A 4.3 kg diaphragm pump has to sit between two cross tubes of a mobile sprayer's frame. Design what carries it. The tubes' facing walls are 195 mm apart. Take the middle between them as datum, y to the rear.

The pump stands on four rubber mounts, 20 mm across, each with an M6 stud 15 mm long pointing down and a lock nut to go on it from below. The studs are 100 apart across the machine and 110 apart along it, centred on y = +2.5. The frame is mild steel, and spray mist settles on it. Allow for jolts of five times the pump's weight. We build 40 machines a year.

The load is small: 4.3 kg at five times its weight is 211 N, or 53 N a mount. A flat plate welded to both tubes is enough, laser cut from 4 mm S235 and coated with the frame.

It is 195 long to fill the gap and 130 wide, which leaves 15 mm from each stud's centre to the edge. A 60 × 140 window with 10 mm corners leaves a 35 mm strip under each pair of mounts. A strip's feet sit at most 45 mm from the tubes, so it sees about 53 N × 45 mm = 2.4 N m. Beside a stud's hole 76 mm³ are left, so that is about 32 MPa. The four 6.6 mm holes clear the M6 studs, and 4 mm of plate leaves 11 mm of stud for the lock nut.

CAD program (build123d, mm):

```python
"""Pump plate."""

from build123d import *

TUBE = 40
THIN_PLATE_T = 4
CROSS_Y = (-540, -235, 235, 470)
MOTOR_BAY, PUMP_BAY = [(b - a - TUBE, (a + b) / 2) for a, b in (CROSS_Y[:2], CROSS_Y[2:])]  # between two cross tubes: length, middle
PUMP_PLATE_W = 130
PUMP_FEET = (100, 110)
PUMP_Y = 355
CLEAR = {3: 3.4, 4: 4.5, 4.2: 4.5, 4.8: 5.2, 5: 5.5, 6: 6.6, 8: 9, 10: 10.5, 12: 13.5}
X, Y, Z = Vector(1, 0, 0), Vector(0, 1, 0), Vector(0, 0, 1)
BOTH, CUT, ON_BASE = (-1, 1), Mode.SUBTRACT, (Align.CENTER, Align.CENTER, Align.MIN)


def facing(origin, way, x_dir=None):
    """A place whose z axis points along way."""
    way = Vector(way).normalized()
    return Plane(origin, x_dir=x_dir or (X if abs(way.X) < 0.5 else Y), z_dir=way).location


def corners(w, h, x=0, y=0):
    return [(x + i * w / 2, y + j * h / 2) for i in BOTH for j in BOTH]


def boss(d, length, *starts, way=Z, mode=Mode.ADD):
    """A cylinder from each start, along way."""
    with Locations(*(facing(p, way) for p in starts or [(0, 0, 0)])):
        Cylinder(d / 2, length, align=ON_BASE, mode=mode)


def holes(d, depth, *starts, way=Z):
    boss(d, depth, *starts, way=way, mode=CUT)


def slab(w, h, r, plane=Plane.XY, at=(0, 0)):
    """A rectangle with round corners on a plane."""
    with BuildSketch(plane) as sketch:
        with Locations(at):
            RectangleRounded(w, h, r)
    return sketch.sketch


with BuildPart() as part:
    extrude(slab(PUMP_PLATE_W, PUMP_BAY[0], 4), amount=THIN_PLATE_T)
    extrude(slab(60, 140, 10), amount=THIN_PLATE_T, mode=CUT)
    holes(CLEAR[6], THIN_PLATE_T, *corners(*PUMP_FEET, y=PUMP_Y - PUMP_BAY[1]))

result = part.part
```
